In the elbow brake of a robot arm, a toothed wheel is gripped between two dry friction washers and slips if it is overloaded. I need the plate that backs each washer, two per robot.

The plates sit on a 30 mm shaft with a keyway 4 mm wide and 1.2 mm deep. They must turn with the shaft but slide along it, so that a wave spring can press the stack with 160 N. The spring and the washers are both 30.4 mm inside and 34.8 mm outside.

The brake slips at 1.83 N m, shared by the two plates. All slip has to happen at the washers: neither the spring on one side nor the retaining ring on the other may be dragged round. The plates run dry, and rust would change the friction.

Torque has to leave the plate through the keyway, so a flat ring with one inward tab is enough. It is laser cut from 1 mm hard-rolled 301 strip, which is flat, hard and doesn't rust, and then tumbled, since a burr would score the washer.

The ring is 34.8 mm outside, to back the washer fully, and 30.2 mm inside, to slide on the shaft. The tab is 3.8 mm wide in the 4 mm keyway and ends 0.1 mm above its floor.

Each plate takes half the slip torque. At the tab that is 0.92 N m / 14.5 mm = 63 N. It bears on just under 1 × 1 mm of the keyway's side, or about 65 MPa, well within hard strip and a steel shaft. So one tab will do, and the plate can go on either side of the wheel.

The part in CadQuery (millimetres):

```python
"""Elbow pressure plate."""

import cadquery as cq

LINING_W = 2.4
PRESSURE_T, KEYWAY_W, KEYWAY_DEPTH, TAB_PLAY = 1, 4, 1.2, 0.1  # the brake's pressure plates and their keyway


def pressure_plate(back_d):
    """Its tab slides in the rotor shaft's keyway, so that neither the wave spring nor the retaining ring carries torque."""
    keyway_x = back_d / 2 - KEYWAY_DEPTH
    tab = (
        cq.Workplane("XY", origin=(keyway_x + TAB_PLAY, 0, 0))
        .box(2 * KEYWAY_DEPTH, KEYWAY_W - 2 * TAB_PLAY, PRESSURE_T, centered=(False, True, False))
    )
    return (
        cq.Workplane("XY")
        .circle(back_d / 2 + LINING_W)
        .circle(back_d / 2 + TAB_PLAY)
        .extrude(PRESSURE_T)
        .union(tab)
    )


result = pressure_plate(back_d=30)
```
